A small electric flatbed has a crossbeam over each axle that takes the upward push of both suspension dampers into the welded frame. 80 beams are needed a year, the same for both axles.

Datum: middle of the beam's top face, x across the vehicle, z up.

- The top lies flush with the neighbouring deck bearers.
- Two 30 mm square posts meet it from below at x = ±180.
- It ends between two lengthwise rails, whose inner faces stand at x = ±420.
- At x = ±270, two plates are welded underneath as a fork, 36.5 mm across its outer faces. The damper's eye lies in it at z = −74.5, with a 17 mm outer radius.
- A plastic wheel liner is held from below by M5 screws at x = ±376 and ±404.
- A damper pushes up with as much as 7 kN when one wheel hits a pothole.
- Road spray reaches it.

The fork sets the width. It measures 36.5 mm, so a 30 mm tube couldn't carry both plates. A 60 × 40 × 3 mm tube laid flat has 48 mm between its rounded corners, which leaves almost 6 mm for a weld outside each plate. At 40 mm high it stays 17 mm clear of the damper's eye.

For strength I let the posts take everything: 7 kN × 90 mm = 630 N m. The section modulus is about 6.7 cm³, so the stress is 94 N/mm², well inside S235.

The beam is sawn square to 840 mm, to fit between the rails. Four 7 mm holes in the underside take M5 rivet nuts, and countersinks let their heads lie flush under the liner. The holes lie outboard of the dampers, where this load bends the beam least. Both ends are alike, so it fits either way round.

The model, in CadQuery:

```python
"""Damper bridge, about the middle of the tube; the brief's datum lies 20 mm higher, on its top face."""

import cadquery as cq

BEAM_W, BEAM_H, BEAM_WALL = 60, 40, 3  # the tube, laid flat
TUBE = 30
TUBE_CORNER = 2  # outside radius, in walls
WAIST_X = 435
BEARER_L = 2 * WAIST_X - TUBE
LINER_SCREW_X = (376, 404)
RIVET_NUT = {4: (6, 10, 5), 5: (7, 12, 5.5), 6: (9, 14, 7)}  # for each thread in a tube's wall: hole, depth, tapped length
RIVET_HEAD = 1.5  # countersunk at 90 degrees, flush with the tube
SIDES = (1, -1)

RIVET_HOLE = {d: hole for d, (hole, *_) in RIVET_NUT.items()}


def box_tube(w, h, wall, length):
    """Hollow section along x, about its middle."""
    bore = (
        cq.Workplane("XY")
        .box(length, w - 2 * wall, h - 2 * wall)
        .edges("|X")
        .fillet((TUBE_CORNER - 1) * wall)
    )
    return cq.Workplane("XY").box(length, w, h).edges("|X").fillet(TUBE_CORNER * wall).cut(bore)


def make_damper_bridge():
    hole = RIVET_HOLE[5]
    return (
        box_tube(BEAM_W, BEAM_H, BEAM_WALL, BEARER_L)
        .faces("<Z")
        .workplane(centerOption="CenterOfBoundBox")
        .pushPoints([(side * x, 0) for side in SIDES for x in LINER_SCREW_X])
        .cskHole(hole, hole + 2 * RIVET_HEAD, 90, depth=BEAM_WALL + 1)
    )


result = make_damper_bridge()
```
